In this ejector block of a suction gripper, 5 bar air (at most 220 l/min, alike within 10%) must draw 650 l/min up a straight bore, or 121 mbar shut off. Datum is the bore axis and lower joint face, X toward the gripper's arm: below lies a flat plate with a 32.96 mm register 1.2 mm high, a ring seal 22.5 mm outside, a sealed air hole at X 13.8 and a 2.6 mm dowel hole at X 9, Y -10; on top lies the arm, with a 20 mm H7 seat 2.8 mm deep and a like dowel hole at Y +10, and M3 screws at X ±12.3, Y ±7.1 enter 6.4 mm from below and 7.4 mm from above. A G1/8 stud 6.5 mm long comes from -X, an M5 fitting 14 mm across from +X under the arm, to blow work off a 13 mm nose ending 10.5 mm down; 1,500 a year, 28 mm wide at most.

Air use within 10% means a slit that nobody adjusts. I turn the seat face and the lip in one pass from 6061-T6 bar, with the lip 0.06 mm back: 2.9 mm² at 15.2 mm diameter, or 190 l/min. Its 1.8 N of thrust on a 12 mm throat is about 160 mbar before losses.

The ring chamber, 2 mm wide and 4.5 mm deep, is milled and leaves the lip's sleeve standing. The G1/8 port cuts into its roof; the core hole ends 0.8 mm from the throat, which sets the 34 mm length.

The M5 port lies 7.1 mm under the top, enough for the fitting. From its floor a 1.5 mm jet, 35° off the axis, aims out through the nose, and a 1 mm drilling leads down to the plate's air hole.

The block is 15.1 mm high, so screws from both sides share four through-tapped holes. A 19.96 mm collar centres the arm.

The model, in build123d:

```python
"""Body. The ejector: ring chamber, sleeve with the Coanda lip, and throat. It holds both ports and takes all eight screws."""

from math import cos, radians, sin
from build123d import *

STACK_D = 36
WIDTH = 25
EDGE = 0.3  # edge break and lead-in
PILOT_PLAY = 0.04  # every pilot is this much under its H7 bore
SUPPLY_D, SUPPLY_PITCH, SUPPLY_DRILL = 9.728, 0.907, 8.8  # G1/8, ISO 228: takes the supply fitting
BLOW_D, BLOW_PITCH, BLOW_DRILL = 5, 0.8, 4.2  # M5, ISO 261: takes the blow-off fitting
TAP_LEAD = 2.5  # pitches by which a tap's tip runs ahead of the full thread
SCREW_D = 3
SCREW_CIRCLE_D, SCREW_ANGLE = 28.5, 30
SCREW_MOUTH_D = 3.4  # chamfer of the tapped holes
SCREW_X = SCREW_CIRCLE_D / 2 * cos(radians(SCREW_ANGLE))
SCREW_Y = SCREW_CIRCLE_D / 2 * sin(radians(SCREW_ANGLE))
SCREWS = [(SCREW_X, SCREW_Y), (-SCREW_X, SCREW_Y), (-SCREW_X, -SCREW_Y), (SCREW_X, -SCREW_Y)]
DOWEL_D = 2.5
DOWEL_X, DOWEL_Y = 9, 10  # the arm's lies at +Y and the plate's at -Y
DOWEL_SEAT_D, DOWEL_SEAT_L = DOWEL_D - 0.02, 3  # reamed tight; the dowel stops on its step
DOWEL_DRILL = 2.25
DOWEL_HOLE_L, DOWEL_MOUTH_D = 3.6, 3.2
PLATE_T = 6
REGISTER_D, REGISTER_H = 33, 1.2
RISER_D, RISER_X = 1, 13.8  # the riser is the plate's air hole; 1 mm meters its air to about 40 l/min at 5 bar
ARM_HEIGHT, PORT_HEIGHT = 21.1, 13.1  # above the plate's lower face
BODY_L, BODY_H = 34, ARM_HEIGHT - PLATE_T
RECESS_DEPTH = REGISTER_H - 0.1  # so that only the seat face bears
COLLAR_D, COLLAR_H = 20, 2.5  # centres the arm
COLLAR_TOP = BODY_H + COLLAR_H
SLIT = 0.06
SLEEVE_D, CHAMBER_D, CHAMBER_H = 16, 20, 4.5  # each half of the ring has three times the slit's area
LIP_INNER_R, LIP_OUTER_R = 1.5, 0.3
THROAT_D, THROAT_L, OUTLET_D = 12, 12, 12.4  # above the throat a cone of 4 degrees begins
PORT_Z = PORT_HEIGHT - PLATE_T
SUPPLY_THREAD_L, SUPPLY_DEPTH = 6.5, 10.2  # full thread, and flat-bottomed core hole
SUPPLY_MOUTH_D = 10.5
BLOW_Z = 8  # over the chamber's roof, with room under the arm for a fitting 14 across
BLOW_THREAD_L, BLOW_DEPTH, BLOW_MOUTH_D = 5, 9, 5.4
SUPPLY_TAP_L = SUPPLY_THREAD_L + TAP_LEAD * SUPPLY_PITCH
BLOW_TAP_L = BLOW_THREAD_L + TAP_LEAD * BLOW_PITCH
PUSH_D, PUSH_ANGLE, PUSH_Z, PUSH_L = 1.5, 35, 5.6, 4.8  # from the throat's wall up into the port's floor
TRANSFER_ANGLE, TRANSFER_L = 25, 7.3  # from the riser up into the port, behind the full thread
RECESS = [(REGISTER_D + 2 * EDGE, -RECESS_DEPTH), (REGISTER_D, EDGE - RECESS_DEPTH), (REGISTER_D, 0)]
SLIT_STEP = [(CHAMBER_D - 1, 0), (SLEEVE_D + 1, SLIT)]  # the rise lies where the chamber is cut away
THROAT = [(THROAT_D, SLIT, LIP_INNER_R), (THROAT_D, THROAT_L)]
OUTLET = (OUTLET_D, COLLAR_TOP)
ON_BASE = (Align.CENTER, Align.CENTER, Align.MIN)


def half_section(contour):
    """The sketch to revolve about Z, from a closed list of (diameter, z[, corner radius])."""
    with BuildSketch(Plane.XZ) as section:
        with BuildLine():
            Polyline([(d / 2, z) for d, z, *_ in contour], close=True)
        make_face()
        for d, z, radius in (corner for corner in contour if len(corner) == 3):
            fillet(section.vertices().sort_by_distance((d / 2, z))[0], radius)
    return section.sketch


def rim(part, z, diameter):
    """The circular edges of that diameter at height z."""
    return part.edges().filter_by(GeomType.CIRCLE).filter_by(lambda e: abs(e.radius - diameter / 2) < 1e-3 and abs(e.arc_center.Z - z) < 1e-3)


def end_face(side, length, z):
    """The plane of an end flat at height z, looking outward; side is 1 under the arm and -1 at the supply port."""
    return Plane((side * length / 2, 0, z), x_dir=(0, 1, 0), z_dir=(side, 0, 0))


with BuildPart() as body:
    # Block and collar
    with BuildSketch(Plane.XY.offset(-RECESS_DEPTH)):
        Circle(STACK_D / 2)
        Rectangle(BODY_L, WIDTH, mode=Mode.INTERSECT)
    extrude(amount=RECESS_DEPTH + BODY_H)
    chamfer(body.faces().sort_by(Axis.Z)[-1].edges(), EDGE)
    chamfer(rim(body, -RECESS_DEPTH, STACK_D), EDGE)
    with Locations((0, 0, BODY_H)):
        Cylinder((COLLAR_D - PILOT_PLAY) / 2, COLLAR_H, align=ON_BASE)
    chamfer(rim(body, COLLAR_TOP, COLLAR_D - PILOT_PLAY), EDGE)

    # Recess for the plate's register; the side flats cut it open, which makes the step in the seam.
    # Seat face, lip, throat and the start of the cone
    revolve(half_section([(0, -RECESS_DEPTH), *RECESS, *SLIT_STEP, *THROAT, OUTLET, (0, COLLAR_TOP)]), Axis.Z, mode=Mode.SUBTRACT)

    # Ring chamber, which leaves the sleeve standing
    with BuildSketch():
        Circle(CHAMBER_D / 2)
        Circle(SLEEVE_D / 2, mode=Mode.SUBTRACT)
    extrude(amount=CHAMBER_H, mode=Mode.SUBTRACT)
    fillet(rim(body, SLIT, SLEEVE_D), LIP_OUTER_R)

    # Screw holes, tapped through
    with Locations(Plane.XY.offset(BODY_H), Plane.XY.reverse()), Locations(*SCREWS):
        CounterSinkHole(SCREW_D / 2, SCREW_MOUTH_D / 2, counter_sink_angle=90)

    # Seats for the dowels, one in each joint face
    with Locations(Location((DOWEL_X, DOWEL_Y, BODY_H)), Location((DOWEL_X, -DOWEL_Y, 0), (180, 0, 0))):
        CounterSinkHole(DOWEL_SEAT_D / 2, DOWEL_MOUTH_D / 2, DOWEL_SEAT_L, counter_sink_angle=90)
        Hole(DOWEL_DRILL / 2, DOWEL_HOLE_L)

    # Supply port, which cuts into the chamber's roof; the threads of both ports are drawn to the tap's tip
    with Locations(end_face(-1, BODY_L, PORT_Z)):
        CounterSinkHole(SUPPLY_D / 2, SUPPLY_MOUTH_D / 2, SUPPLY_TAP_L, counter_sink_angle=90)
        Hole(SUPPLY_DRILL / 2, SUPPLY_DEPTH)

    # Blow-off port, the push jet from its floor into the throat, and the transfer drilling down to the riser
    with Locations(end_face(1, BODY_L, BLOW_Z)):
        CounterSinkHole(BLOW_D / 2, BLOW_MOUTH_D / 2, BLOW_TAP_L, counter_sink_angle=90)
        Hole(BLOW_DRILL / 2, BLOW_DEPTH)
    with Locations(Location((THROAT_D / 2, 0, PUSH_Z), (0, PUSH_ANGLE, 0))):
        Cylinder(PUSH_D / 2, 2 * PUSH_L, mode=Mode.SUBTRACT)
    with Locations(Location((RISER_X, 0, 0), (0, -TRANSFER_ANGLE, 0))):
        Cylinder(RISER_D / 2, 2 * TRANSFER_L, mode=Mode.SUBTRACT)

result = body.part
```
